When a gripper is changed on a robot arm, it should return to the same place without adjustment. Two of these parts locate it, one round each mounting screw, between the gripper and the arm's adapter plate.

- Seat in the gripper: 6 H7, 2.1 mm deep.
- Seat in the plate, facing it: 6 H7, 2 mm deep.
- An M4 screw passes through the middle and clamps the two faces together; the part must not hold them apart.
- It is dropped in by hand and must come out again by hand.
- Indoor use, 5 to 90 °C, sometimes with coolant on the hands that fit it.
- 12,000 a year.

The two seats together are 4.1 mm deep and the sleeve is 3.8 mm long, so at nominal sizes the faces close with 0.3 mm to spare. A 4 mm sleeve would leave 0.1 mm, which is too little: with a general tolerance of ±0.1 mm on both depths and on the length, seats of 3.9 mm can meet a sleeve of 4.1 mm, which holds the faces 0.2 mm apart. At 3.8 ±0.1 mm the longest sleeve is 3.9 mm and the faces still close. Its outside is 5.98 mm, which slips into a 6 H7 seat by hand and still locates. The 4.2 mm bore clears the M4 screw and leaves a wall of 0.89 mm.

A plain ring like this is turned, drilled and parted from bar in one holding, so bore and outside share one axis. Stainless 303 cuts freely and needs no coating that would change the fit. Both outer edges have 0.3 mm chamfers, so either end goes in first.

The part in CadQuery (millimetres):

```python
"""Centring sleeve."""

import cadquery as cq

LEAD_IN = 0.3
SLEEVE_D = 6
SLEEVE_BORE = 4.2
SLEEVE_H = 3.8  # +-0.1; the two seats together can be as shallow as 3.9
SLEEVE_PLAY = 0.02

result = (
    cq.Workplane("XY")
    .circle((SLEEVE_D - SLEEVE_PLAY) / 2)
    .extrude(SLEEVE_H)
    .edges("%CIRCLE")
    .chamfer(LEAD_IN)
    .faces(">Z")
    .workplane(origin=(0, 0, SLEEVE_H))
    .hole(SLEEVE_BORE)
)
```
